- The hose connection of a firefighting robot: joins a G1½ female hose coupling to a pipe socket behind the hood's rear wall.
- Datum: the wall's outer face; depths run inward.
- The socket's face lies 8 to 10 mm deep, 9 as drawn: a shim of 1 to 3 mm fills what gap the pipework leaves behind the wall. Its bore is 42 mm, with four M5 threads on a 60 mm circle.
- In that bore, 11.2 mm beyond the face, is a seat for a strainer with a 1 mm thick rim. This part must keep the strainer in.
- The wall has a 46 mm hole and 9 mm screw holes, so the socket may sit off centre.
- Water: 14 L/s, up to 17 bar. Hose drag: 800 N straight out.
- Dirty water, knocks and frequent coupling. 20 a year.

The socket, not the wall, must centre this part. A 41.9 mm spigot therefore passes through the wide wall hole and enters the socket by 9 mm on a 2 mm shim, stopping 1.2 mm short of the strainer's rim. It ends 18 mm beyond the flange: at 19 mm it would strike that rim on a 1 mm shim, 0.8 mm before the flange seats. At 18 mm it clears the rim by 0.2 to 2.2 mm on any shim and still keeps the strainer in. An O-ring groove with a 38 mm root squeezes a 2.5 mm ring by a fifth.

Outside, a 70 × 6 mm flange takes four M5 screws. Pressure on the 42 mm bore gives 1.7 × 1,385 = 2.4 kN; with the hose that is 3.2 kN, or 0.8 kN a screw.

The G1½ thread is 21 mm long and starts behind a 44 mm relief, so the coupling can run up fully. The mouth is 38 mm and tapers to a 32 mm waterway, which leaves metal under the seal groove. At 14 L/s the water there runs at 17 m/s, a loss I accept. Everything is round, so it is turned from 304, which stands wet threads and knocks without a coating.

The model, in CadQuery:

```python
"""Inlet. The hose coupling screws on its G1 1/2 thread. Z = 0 is the wall's outer face and +Z points outward, so depths are negative."""

import cadquery as cq

SKIN = 2
INLET_PCD = 60
INLET_SHIM = 2
INLET_DOUBLER = (136, 116, 5)
INLET_WALL = SKIN + INLET_DOUBLER[2] + INLET_SHIM
PIPE_BORE = 38
WATERWAY = 32
SEAL_BORE = 42
SPIGOT_D, GROOVE_D, GROOVE_W = SEAL_BORE - 0.1, SEAL_BORE - 4, 3.3
G_1_5 = 47.8
CLEARANCE = {3: 3.4, 4: 4.5, 5: 5.5, 6: 6.6, 8: 9, 12: 13}

SPIGOT, SPIGOT_SEAL = 9, 4  # depths in the socket on a 2 mm shim; on 1 mm the spigot still clears the strainer's rim by 0.2
INLET_FLANGE_D = 70
INLET_FLANGE_T = 6
INLET_LENGTH = 33
INLET_SEAL = -INLET_WALL - SPIGOT_SEAL - GROOVE_W

foot, face = -INLET_WALL - SPIGOT, INLET_FLANGE_T

inlet = (
    cq.Workplane("XZ")
    .polyline([
        (WATERWAY / 2, foot),
        # spigot and its O-ring groove
        (SPIGOT_D / 2 - 0.8, foot),
        (SPIGOT_D / 2, foot + 0.8),
        (SPIGOT_D / 2, INLET_SEAL),
        (GROOVE_D / 2, INLET_SEAL),
        (GROOVE_D / 2, INLET_SEAL + GROOVE_W),
        (SPIGOT_D / 2, INLET_SEAL + GROOVE_W),
        (SPIGOT_D / 2, 0),
        # flange
        (INLET_FLANGE_D / 2 - 0.5, 0),
        (INLET_FLANGE_D / 2, 0.5),
        (INLET_FLANGE_D / 2, face - 0.5),
        (INLET_FLANGE_D / 2 - 0.5, face),
        # neck and thread
        (44 / 2, face),
        (44 / 2, face + 6),
        (G_1_5 / 2, face + 6),
        (G_1_5 / 2, INLET_LENGTH - 1.6),
        (G_1_5 / 2 - 1.6, INLET_LENGTH),
        # tapered mouth of the waterway
        (PIPE_BORE / 2, INLET_LENGTH),
        (WATERWAY / 2, face + 6),
    ])
    .close()
    .revolve(360, (0, 0), (0, 1))
)

# flange screw holes
inlet = (
    inlet.copyWorkplane(cq.Workplane("XY", origin=(0, 0, INLET_FLANGE_T)))
    .polarArray(INLET_PCD / 2, 45, 360, 4)
    .hole(CLEARANCE[5])
)

result = inlet
```
